- Connects the output ring of a joint's reduction gear to the arm of the next link, in a walking exoskeleton.
- Datum: the gear ring's face; positive toward the arm, all on the joint's axis.
- Gear ring: 88 outside, pilot bore 63, twelve M4 threads on a 76 circle. An O-ring of 66 × 1.5 in its face must be covered.
- Arm: 10 thick, its face at +8, with a 30 bore and the same twelve screw places.
- Bearing 12 × 24 × 6 from -1.5 to +4.5; its outer ring must slide in by hand. The shaft in it turns fast and ends at +4.5.
- A 4 mm sensor rod comes through that shaft. It seats at +5.5 and ends in an M3 thread that reaches to +12.5.
- Load: 110 N m of torque, 62 N m of tilt.
- 80 a year.

Everything here must share one axis, so this is a lathe piece. Pilot, bearing seat and M3 thread are cut in one chucking, and the twelve holes follow on the mill. 7075 keeps it light and holds its thread well.

An 88 mm flange, 8 thick, fills the gap between gear and arm. A 62.96 pilot enters the gear, and a 29.96 spigot, 5 long, enters the arm. The bearing seat is 24.01, so the ring slides in. Under it a 19 mm bore goes 1 mm deeper, which keeps the turning shaft off the floor where the rod seats.

At 110 N m each screw place carries 110,000 / 38 / 12 = 241 N. An M4 tightened to 3 kN holds about 450 N by friction, so the screws see no shear.

From the arm's side a ring-shaped hollow, 34 to 64 in diameter and 5 deep, takes out some 32 g. It leaves 5 mm round the bearing and a closed face over the O-ring.

The part in CadQuery (millimetres):

```python
"""Output hub. The gear ring's face is at Z = -7 and the arm lies toward -Z, so a height h of the brief is at Z = -7 - h."""

import cadquery as cq

CLEAR = {3: 3.4, 4: 4.5, 5: 5.5, 6: 6.6}
LEAD_IN = 0.5
PILOT_PLAY = 0.04

OUTPUT_D = 88
OUTPUT_BORE = 63
OUTPUT_Z = -7
OUTPUT_SCREWS = (76, 12, 15)  # circle diameter, count, first angle
BEARING_D = 24
BEARING_W = 6
BEARING_SEAT = BEARING_D + 0.01
INNER_BEARING_Z = -11.5
SEAL_D = 19
SPIGOT_D, SPIGOT_Z, HUB_FLOOR, HUB_HOLLOW = 30, -20, -12.5, (34, 64, 5)  # the hollow: from, to, depth
ROD_THREAD = 3
ARM_Z = -15

pilot, spigot, top = OUTPUT_BORE - PILOT_PLAY, SPIGOT_D - PILOT_PLAY, INNER_BEARING_Z + BEARING_W
hollow_from, hollow_to, hollow_depth = HUB_HOLLOW
screws_d, screws_count, screws_first = OUTPUT_SCREWS

# flange, pilot and spigot
hub = (
    cq.Workplane("XY", origin=(0, 0, ARM_Z))
    .circle(OUTPUT_D / 2)
    .extrude(OUTPUT_Z - ARM_Z)
    .faces(">Z")
    .edges()
    .chamfer(LEAD_IN)
    .faces(">Z")
    .workplane()
    .circle(pilot / 2)
    .extrude(top - OUTPUT_Z)
    .faces("<Z")
    .workplane()
    .circle(spigot / 2)
    .extrude(ARM_Z - SPIGOT_Z)
)

# bearing seat and seal bore, then the lead-ins of both ends
hub = (
    hub.faces(">Z")
    .workplane()
    .hole(BEARING_SEAT, top - INNER_BEARING_Z)  # H7 for bearing 6901
    .faces(">Z")
    .workplane()
    .hole(SEAL_D, top - HUB_FLOOR)
    .faces(">Z or <Z")
    .edges()
    .chamfer(LEAD_IN)
)

# hollow around the spigot, rod thread and output screws
hub = (
    hub.copyWorkplane(cq.Workplane("XY", origin=(0, 0, ARM_Z)))
    .circle(hollow_to / 2)
    .circle(hollow_from / 2)
    .cutBlind(hollow_depth)
    .copyWorkplane(cq.Workplane("XY", origin=(0, 0, HUB_FLOOR)))
    .hole(ROD_THREAD, HUB_FLOOR - SPIGOT_Z)
    .copyWorkplane(cq.Workplane("XY", origin=(0, 0, OUTPUT_Z)))
    .polarArray(screws_d / 2, screws_first, 360, screws_count)
    .hole(CLEAR[4], OUTPUT_Z - ARM_Z)
)

result = hub
```
